- Upper shell of a drone's folding arm; it carries a rotor drive and turns on a post. 200,000 a year.
- Datum: rotor axis at the arm's underside; x outward, y forward, z up.
- Post: 4.2 mm, at x -77.7, y -5.6. A detent ring lies round it at z 10.6; its lug, 1.2 wide, points from the post at -129 degrees to x and must turn with the arm.
- Near the post the arm passes a body window from z 1.0 to 11.0.
- Drive: drum 16.9 across, z 2.2 to 11.65, with a 7.2 boss up to 12.85; motor sleeve 8.5 across, axis at z 6.4, back to x -23. The motor, 7 across, stands out of it to x -25.4 and gets warm.
- Rotor hub turns above z 13.9.
- A cover closes the arm from below: seam at z 2, rising to 5 near the post.
- Two 0.6 mm leads run from motor to body.
- Loads: 0.5 N lift on the rotor axis; 2.5 N upward at x 4 in landings.

The drive has to go in from below and push its lift upward, so I make the arm an open-bottomed ABS moulding with 1 mm walls and a degree of draft. It comes out of a mould that opens straight.

The pod is 19.4 mm across. Inside, a ledge at 11.7 mm lies just over the drum's edge and takes the lift without a bracket. The pod's wall centres the drum with about 0.1 mm of play at its top, and a 7.4 mm hole above the boss lets the rotor's drive out.

The beam is 11.5 mm wide and thins toward the post to 9.4 mm, with its top at 10.6, to pass the window. Landing gives 2.5 x 74 = 185 N mm at the bend. The shell alone, as a channel, sees about 13 MPa, and the cover makes it stiffer.

The eye has a 4.4 mm bore. Two pips on top take the ring's lug between them, and a slot on the body side lets the leads out. Three pairs of slits over the motor let heat escape. Five bosses with 1.1 mm pilots take the cover's screws.

The part in build123d (millimetres):

```python
"""Front right arm."""

import functools
from collections import namedtuple
from math import atan2, cos, degrees, hypot, radians, sin, tan
from build123d import *

WALL = 1.0
DRAFT = 1.0
BLEND = 0.45  # on the edges that a hand meets
BURY = 0.5  # how far a boss or rib runs into the wall that carries it
Screw = namedtuple("Screw", "d pilot clear recess boss head_d head_h")
SMALL = Screw(1.4, 1.1, 1.6, 2.9, 3.0, 2.7, 1.15)
SHORT = 4
SEAM = 32.5
Arm = namedtuple("Arm", "pivot base heading fold knee blend neck crank top rise cant step ramp floor leg")
FRONT = Arm(pivot=(20, 32.8), base=31.5, heading=29, fold=121, knee=70, blend=8, neck=9.5, crank=36, top=12.0, rise=0.4, cant=5, step=(53.3, 57.6), ramp=(48.7, 53.3), floor=SEAM, leg=True)
ROOT_UNDER, ROOT_TOP = 4, 10.6
ARM_HALF, ARM_SEAM, EYE_R, EYE_T = 5.75, 2, 4.7, 1.8
POD_R, POD_RING, POD_TOP, POD_HOLE = 9.7, 12.8, 13.7, 7.4
POD_NOSE = [(0, 7), (3, 9.1), (12.6, 5.1, 6), (12.6, -5.1, 6), (3, -9.1), (0, -7)]
POD_NOSE_TOP = 6.5
POD_COLLAR = [(-4, 6.8), (-9.2, 6.8, 0.5), (-9.2, -6.8, 0.5), (-4, -6.8)]
POD_SCREW, POD_EARS, BEAM_SCREW, ROOT_SCREW = (10.15, 0), [(-10.6, 6.3), (-10.6, -6.3)], (-33, 0), (-61, 0)
SCREW_SEAT, ROOT_SEAT = 1.05, 0.9
VENTS, VENT_Y, VENT_W = [(-12.6, 2.4), (-18, 3.9), (-24.1, 3.9)], 3.2, 1.3  # middle, length
DIMPLE = -5.7
POST_D = 4.2
POST_PLAY = 0.2
RING_LUG = 165
RING_PIP = [(3.45, 0.65), (4.35, 0.65), (3.75, 2.3), (2.75, 2.3)]
LEAD_SLOT = 220
MOTOR_L = 16.5
MOTOR_X = -8.9
MOTOR_Z = 6.4


def slope(angle):
    return tan(radians(angle))


def box(x0, x1, y0, y1, r=0):
    return [(x0, y0, r), (x1, y0, r), (x1, y1, r), (x0, y1, r)]


def polar(centre, r, angle):
    return (centre[0] + r * cos(radians(angle)), centre[1] + r * sin(radians(angle)))


def turned(corners, angle, to=(0, 0)):
    return [(*polar(to, hypot(c[0], c[1]), angle + degrees(atan2(c[1], c[0]))), *c[2:]) for c in corners]


def plan(corners, z=0, inset=0):
    """A level sketch through rounded corners, with every side moved in by inset."""
    points = [Vector(c[0], c[1], z) for c in corners]
    sense = 1 if sum(a.cross(b).Z for a, b in zip(points, points[1:] + points[:1])) > 0 else -1
    bends = []
    for k, p in enumerate(points):
        a, b = (p - points[k - 1]).normalized(), (points[(k + 1) % len(points)] - p).normalized()
        inward = Vector(0, 0, sense).cross(a + b) / (1 + a.dot(b))
        p, convex = p + inward * inset, 1 if a.cross(b).Z * sense > 0 else -1
        if len(corners[k]) < 3 or not corners[k][2]:
            bends.append((p,))
            continue
        r = max(corners[k][2] - convex * inset, 0.2)
        run = r * abs(a.cross(b).Z) / (1 + a.dot(b))
        bends.append((p - a * run, p + (inward - inward.normalized()) * r * convex, p + b * run))
    edges = []
    for bend, following in zip(bends, bends[1:] + bends[:1]):
        if len(bend) == 3:
            edges.append(Edge.make_three_point_arc(*bend))
        if (bend[-1] - following[0]).length > 1e-6:
            edges.append(Edge.make_line(bend[-1], following[0]))
    return Face(Wire(edges))


def pad(corners, z0, z1, draft=0, inset=0, mode=Mode.ADD):
    """Extrudes an outline from z0 to z1; its walls lean in by draft on the way."""
    if draft:
        loft([plan(corners, z0, inset), plan(corners, z1, inset + abs(z1 - z0) * slope(draft))], ruled=True, mode=mode)
    else:
        extrude(plan(corners, z0, inset), amount=z1 - z0, dir=(0, 0, 1), mode=mode)


def pocket(corners, z0, z1, draft=0, inset=0):
    pad(corners, z0, z1, draft, inset, Mode.SUBTRACT)


def boss(places, d, z0, z1, draft=0, mode=Mode.ADD):
    """Round bosses, d across at z0, that narrow by draft toward z1."""
    far = d / 2 - abs(z1 - z0) * slope(draft)
    with Locations(*[(x, y, (z0 + z1) / 2) for x, y in places]):
        if draft:
            Cone(*((d / 2, far) if z1 > z0 else (far, d / 2)), abs(z1 - z0), mode=mode)
        else:
            Cylinder(d / 2, abs(z1 - z0), mode=mode)


def bore(places, d, z0, z1, draft=0):
    boss(places, d, z0, z1, draft, Mode.SUBTRACT)


def across(profile, plane, start, end, mode=Mode.ADD):
    """Extrudes a side profile along its plane's normal."""
    extrude(plane.offset(start) * plan(profile), amount=end - start, dir=plane.z_dir, mode=mode)


def spin(profile, axis=Axis.Z, mode=Mode.ADD):
    """Revolves a profile in (x, z)."""
    revolve(Plane.XZ * plan(profile), axis, mode=mode)


def brow(builder, way=1):
    """The edges where faces that look up (or down, with way = -1) meet upright walls."""
    lean = {face: way * face.normal_at().Z for face in builder.faces()}
    tops, walls = ({edge for face, z in lean.items() if low < z < high for edge in face.edges()} for low, high in ((0.5, 2), (-0.3, 0.3)))
    return builder.edges().filter_by(lambda edge: edge in tops and edge in walls)


def eye(arm):
    """The hinge axis in the arm's frame."""
    return polar((-arm.knee, 0), -arm.neck, arm.crank)


def neck_frame(arm, corners):
    """Points given from the hinge axis, x along the neck, in the arm's frame."""
    return turned(corners, arm.crank, eye(arm))


def beam(arm):
    """The arm in plan, from the pod along its crank to the eye."""
    bend = EYE_R * slope(arm.crank / 2)
    end = neck_frame(arm, [(-EYE_R, EYE_R, EYE_R), (-EYE_R, -EYE_R, EYE_R)])
    waist = 1 - arm.ramp[0]
    return [(-5, ARM_HALF), (waist, ARM_HALF), (-arm.knee - bend, EYE_R, 2), *end, (-arm.knee + bend, -EYE_R, arm.blend), (waist, -ARM_HALF), (-5, -ARM_HALF)]


def arm_line(arm, lift, level):
    """(x, z) along the arm's underside, lift further in, at the height level under the motor."""
    run = (arm.ramp[1] - arm.ramp[0]) / ROOT_UNDER
    start = lift * hypot(1, run) - arm.ramp[0]
    return [(20, level), (start - run * level, level), (start - run * (ROOT_UNDER + lift), ROOT_UNDER + lift), (-95, ROOT_UNDER + lift)]


def under(line):
    return [*line, (line[-1][0], -50), (line[0][0], -50)]


def arm_top(arm, inset):
    return Plane((-10, 0, arm.top - inset), z_dir=(slope(arm.rise), slope(arm.cant), 1))


def pod_collar(arm):
    with BuildPart() as collar:
        pad(POD_COLLAR, 0, 16, DRAFT)
        split(bisect_by=arm_top(arm, 0.1), keep=Keep.BOTTOM)
    return collar.part


@functools.cache
def arm_body(arm, inset=0):
    """The arm shell's outer body, or with inset the room in it."""
    with BuildPart() as body:
        pad(beam(arm), 0, 16, DRAFT, inset)
        split(bisect_by=arm_top(arm, inset), keep=Keep.BOTTOM)
        middle, skew = -(arm.step[0] + arm.step[1]) / 2 - 1.8 + 0.5 * inset, (arm.step[1] - arm.step[0]) / ARM_HALF / 2
        pocket([(middle + 20 * skew, -20), (middle - 20 * skew, 20), (-95, 20), (-95, -20)], ROOT_TOP - inset, 18, -42)
        if not inset:
            fillet(brow(body).filter_by(lambda edge: edge.center().X < -6), BLEND)
            add(pod_collar(arm))
        r, top = POD_R - inset, POD_RING - 1.1 * inset
        spin([(0, 0), (r, 0), (r - 0.22, top, 0.3), (8.4 - inset, top), (8 - inset, POD_TOP - inset, 0.5), (0, POD_TOP - inset)])
        pad(POD_NOSE, 0, POD_NOSE_TOP - inset, DRAFT, inset)
    return body.part


def arm_screws(arm):
    """Each cover screw: its place and the height of its head's seat."""
    return [(place, SCREW_SEAT) for place in (POD_SCREW, *POD_EARS, BEAM_SCREW)] + [(ROOT_SCREW, ROOT_UNDER + ROOT_SEAT)]


def eye_angle(arm, angle):
    """An angle from the neck, counted the way the arm folds, in the arm's frame."""
    return arm.crank - angle if arm.crank > 0 else arm.crank + angle


@functools.cache
def arm_shell(arm):
    hinge = eye(arm)
    with BuildPart() as shell:
        add(arm_body(arm))
        add(arm_body(arm, WALL), mode=Mode.SUBTRACT)
        boss([hinge], 2 * EYE_R - WALL, ROOT_TOP - EYE_T, ROOT_TOP - BURY)
        boss(POD_EARS, SMALL.boss + 0.1, 0, 9.2, 0.5)
        across(under(arm_line(arm, WALL, ARM_SEAM)), Plane.XZ, -30, 30, Mode.SUBTRACT)
        # Screw bosses and the rib behind the motor
        boss([POD_SCREW], SMALL.boss + 0.2, ARM_SEAM, POD_NOSE_TOP - BURY)
        pad(box(POD_SCREW[0], 11.7, -2.8, 2.8), ARM_SEAM, POD_NOSE_TOP - BURY)
        pocket(box(12.05, 14, -2.7, 2.7), 3.4, 8)  # notch for a rotor guard
        boss([BEAM_SCREW], SMALL.boss, ARM_SEAM, arm.top - BURY + 0.2, -0.5)
        boss([ROOT_SCREW], SMALL.boss, ROOT_UNDER + ROOT_SEAT + WALL, ROOT_TOP - BURY, -0.5)
        pad(box(MOTOR_X - MOTOR_L - 1.15, MOTOR_X - MOTOR_L - 0.15, -2, 2), MOTOR_Z + 2.2, arm.top - BURY + 0.2)
        for place, seat in arm_screws(arm):
            bore([place], SMALL.pilot, seat, seat + SHORT + 0.5)
        bore([(0, 0)], POD_HOLE, POD_RING - 1, POD_TOP)
        for x, length in VENTS:
            for y in (VENT_Y, -VENT_Y):
                pocket(box(x - length / 2, x + length / 2, y - VENT_W / 2, y + VENT_W / 2, 0.3), 10, 15)
        for x, z in ((DIMPLE, POD_TOP), (-arm.knee + 1.5, ROOT_TOP)):  # dimples
            with Locations((x, 0, z + 1.7)):
                Sphere(1.8, rotation=(90, 0, 0), mode=Mode.SUBTRACT)
        # The eye: bore, slot for the leads, and two pips that key the detent ring
        bore([hinge], POST_D + POST_PLAY, ROOT_UNDER, ROOT_TOP)
        pocket(turned(box(3.2, 6, -0.85, 0.85), eye_angle(arm, LEAD_SLOT), hinge), ROOT_TOP, ROOT_UNDER, -0.5)
        for s in (1, -1):
            pad(turned([(x, s * y) for x, y in RING_PIP], eye_angle(arm, RING_LUG), hinge), ROOT_TOP - BURY, ROOT_TOP + 1.2)
    return shell.part


result = arm_shell(FRONT)
```
